We need a grip panel for the front of a hand-held camera, glued to an enamelled aluminium body. It goes on two sloping flat facets, one at each end of the front, and one pattern should fit both. Each facet is 25.3 mm long and about 80 mm wide, and its long side edges are rounded to 2.4 mm. Measured from the facet's inner edge, the opening for the folding front takes up the first 6.2 mm on one facet and 3.4 mm on the other. A flap shuts over that opening, so the panel must keep well clear of it. Two M1.6 screw holes from the film chamber come out through each facet, 15.7 mm from its inner edge and 3 mm either side of the middle, and the panel must cover them. Leave a border of enamel showing all round. Hands rub it daily, sometimes wet. 120,000 a year.

The facets are flat, so a flat piece of leather will do, with no shaping. I cut it on a steel-rule die from 0.5 mm leather, thin enough to sit close to the enamel.

It is a rectangle of 12 x 73 mm. The 73 mm leaves about 3.7 mm at each side, so the leather ends before the 2.4 mm rounding begins and its edge has flat metal under it. Along the facet it lies from 11 to 23 mm. That keeps it 4.8 mm from the larger opening and 7.6 mm from the smaller, out of the flap's way, and leaves 2.3 mm at the outer edge. It also covers both screw holes, with 3.9 mm of leather between them and its nearest edge.

The rectangle is symmetrical, so one die cuts both panels and neither can be glued on the wrong way round. The corners are rounded to 0.5 mm, since a sharp leather corner is the first to lift.

The model, in OpenSCAD:

```openscad
// Front covering.

$fn = 96;

SIDE = 40.5; // half the width
LEATHER = 0.5;
BORDER = 4;

PANEL_W = 2 * (SIDE - BORDER);

CORNER_R = 0.5;

translate([(11 + 23) / 2, 0, 0])
    linear_extrude(LEATHER)
        offset(r = CORNER_R)
            offset(delta = -CORNER_R)
                square([23 - 11, PANEL_W], center = true);
```
